We need a plain bearing that stops a robot arm's turret from leaning on its servo's shaft. Heights count from the deck's top, radii from the turning axis.

The turret's flat bearing plate, 45.4 mm square with rounded corners, turns 4.4 mm above the deck. While the turret is level the servo carries it, with a 0.1 mm gap over your part. When it leans, your part takes 0.13 N m. A round spigot of 35.7 mm diameter reaches 1.5 mm down from the plate and should be centred by your part. The servo's case stands 1.7 mm above the deck, and its farthest corner is at radius 17.6.

The deck is 3 mm thick, with two 2.4 mm holes at radius 20.05, opposite each other, for thread-forming screws 2 x 7 mm from below.

It swings at up to 500°/s, indoors and dry. We build 200 arms a year.

The height decides how this part is made: 4.4 mm less the 0.1 mm gap is 4.3 mm. I print it flat in PETG with 0.1 mm layers and lap the top until a 0.1 mm feeler just passes. Printed at 4.3 mm, the ring would have nothing to lap off, and if the servo or the print came out off size and the gap were too wide, lapping couldn't close it. So I draw and print it 0.3 mm higher, at 4.6 mm, three more layers, which the lapping then takes down to the gap. At 200 a year a mould isn't worth it, and it would need the same lapping.

The bore is 36.2 mm. That leaves the spigot 0.25 mm all round and clears the servo's corner by 0.5 mm. A 0.6 mm chamfer on the bore's upper edge leads the spigot in. Lapping 4.6 mm down to 4.3 mm would take all of a 0.3 mm chamfer away; of this one 0.3 mm is left.

The outside is 44 mm, just within the turret's plate. The wide radius keeps the force low: 0.13 N m / 22 mm = 6 N on the edge.

The wall is 3.9 mm thick and takes two 1.7 mm holes with 1.1 mm of plastic on each side. The screws reach 4 mm into the ring and end 0.3 mm below the running face.

The part in CadQuery (millimetres):

```python
"""Bearing ring."""

import cadquery as cq

T = 3  # the board of deck and turret; each batch is gauged, 3 to 3.2, and the ring's height follows it
SERVO_EAR_T = 2.5
SERVO_UP = 7.2
SERVO_TOP = SERVO_UP + 4.3
HORN_SEAT = SERVO_TOP + 3.4  # underside of the horn's arm
FOOT_H = 4.5
POST_L = 20
DECK_TOP = FOOT_H + POST_L
BASE_SERVO_Z = DECK_TOP - T - SERVO_EAR_T
RING_GAP = 0.1  # under the bearing plate, so the centre screw never loads the ring; the ring is lapped to a feeler gauge
FLOOR_TOP = BASE_SERVO_Z + HORN_SEAT
FLOOR_Z = FLOOR_TOP - T
RING_OD, RING_ID = 44, 36.2
RING_SCREWS = [(0, s * (RING_OD + RING_ID) / 4) for s in (-1, 1)]
THRUST_T = 2
LAPPING = 0.3  # printed on top, then lapped off down to the gap
RING_H = FLOOR_Z - THRUST_T - RING_GAP - DECK_TOP + LAPPING  # as printed
PRINT_SMALL_PILOT = 1.7


ring = (
    cq.Workplane("XY")
    .circle(RING_OD / 2)
    .circle(RING_ID / 2)
    .pushPoints(RING_SCREWS)
    .circle(PRINT_SMALL_PILOT / 2)
    .extrude(RING_H)
    .faces(">Z")
    .edges(cq.selectors.RadiusNthSelector(-2))
    .chamfer(0.3 + LAPPING)  # leads the spigot in, also once lapped
)

result = ring
```
